This is the negative electrode of a wound lithium-ion cell, 5 million a year. It is wound on a 3.6 mm core with the positive web, 0.16 mm thick, and two separator films, 0.016 thick and 55.5 wide. After 18.5 turns the roll must be under 17.3 mm across.

Angles count from the start of winding. The positive coat is 53.5 wide, centred on the films, and faces this web from 180° (radius 2 mm) to 6,630° (radius 8.4). It delivers 5.05 mAh/cm² on each face. Lithium must not plate at any edge or end.

The last turn lies against the can, which is the same pole. A nickel tab, 3 wide and 0.1 thick, is welded to the outer face and runs 44 mm up from the lower edge. The winder needs one closed turn to hold the web by.

Copper is stable at the negative potential, so the web is 0.015 mm copper foil, coated on both faces, calendered, slit and wound. To stay ahead of the positive coat it takes 5.5 mAh/cm², 9% more. The space allows a web of 0.17 mm, so each coat is 0.0775 thick and must store 710 mAh/cm³. Plain graphite gives about 560, hence graphite with 8% silicon oxide. The pitch is then 0.36 a turn and the roll comes out at 17.0.

A width of 54.5 passes the positive coat by 0.5 at each edge and stays 0.5 inside the films. Along its length the web starts at 60° and ends at 6,660°, about 4 mm beyond the coat at both ends.

A 120° tail of bare foil runs into the last turn and closes it for the winder. The outside of the last turn is bare too, so no coat rubs on the can. The tab sits on the middle of the bare tail, at 6,720°. Earlier by 150°, at 6,570°, it would not do: a weld needs the foil bare on the inside too, but there the positive coat runs on for another 60°, and lithium would plate on the copper opposite. Nor can a pocket take the tab in, for at 0.1 deep it would cut right through the foil, which is 0.015 thick. The tail has about 0.25 of room behind it, so the foil gives way instead: a dent 0.1 deep and 3.5 wide, across the whole web, lets the tab lie flush. The designers of the tab and of the insulator under the roll are asked to turn both pieces by 150° about the roll's axis, from 6,570° to 6,720°.

The model, in OpenSCAD:

```openscad
// Anode. Its tail and the outside of its last turn are bare foil, so no coat touches the can.

$fn = 120;

STRIP_T = 0.1;  // the nickel tab
CATHODE_T = 0.16;
ANODE_T = 0.17;
SEPARATOR_T = 0.016;
FOIL_T = 0.015;
ANODE_W = 54.5;
HALF_TURNS = 37;
SEPARATOR_LEAD = 60;
CORE_D = 3.6;
TAIL_ARC = 120;
DENT_ARC = 24;  // the tab, 3 wide, takes 20 of it
PITCH = CATHODE_T + ANODE_T + 2 * SEPARATOR_T;
ROLL_ARC = 180 * HALF_TURNS;
FIRST_R = CORE_D / 2 + FOIL_T;
ROLL_R = FIRST_R + (HALF_TURNS - 1) * PITCH / 2 + SEPARATOR_T + ANODE_T;

// Point of a spiral made of half circles about two centres
function spiral_point(radius, angle) =
    let (k = floor(angle / 180), r = radius + k * PITCH / 2, a = angle % 360 - 90)
    [r * cos(a), r * sin(a) - (k % 2) * PITCH / 2];

// Section of a web wound from one angle to another
module spiral(radius, thickness, start, end) {
    step = 360 / $fn;
    polygon(concat(
        [for (a = [start : step : end]) spiral_point(radius, a)],
        [for (a = [end : -step : start]) spiral_point(radius + thickness, a)]
    ));
}

// How far the tail's foil gives way to the tab, which sits on the middle of the bare arc
function dent(angle) = abs(angle - TAIL_ARC / 2) <= DENT_ARC / 2 ? STRIP_T : 0;

// Section of the tail's foil, whole behind the tab
module tail() {
    step = 360 / $fn;
    polygon(concat(
        [for (a = [0 : step : 180]) spiral_point(ROLL_R - FOIL_T - dent(a), a)],
        [for (a = [180 : -step : 0]) spiral_point(ROLL_R - dent(a), a)]
    ));
}

// Copper foil and its two coats of graphite with 8% silicon oxide as one web
module anode() {
    linear_extrude(height = ANODE_W, center = true)
        union() {
            spiral(FIRST_R + SEPARATOR_T, ANODE_T, SEPARATOR_LEAD, ROLL_ARC);
            // the tail runs into the last turn, so that the winder has a closed eye
            rotate(180) {
                tail();
                spiral(ROLL_R - ANODE_T, ANODE_T, TAIL_ARC, 180);
            }
        }
}

anode();
```
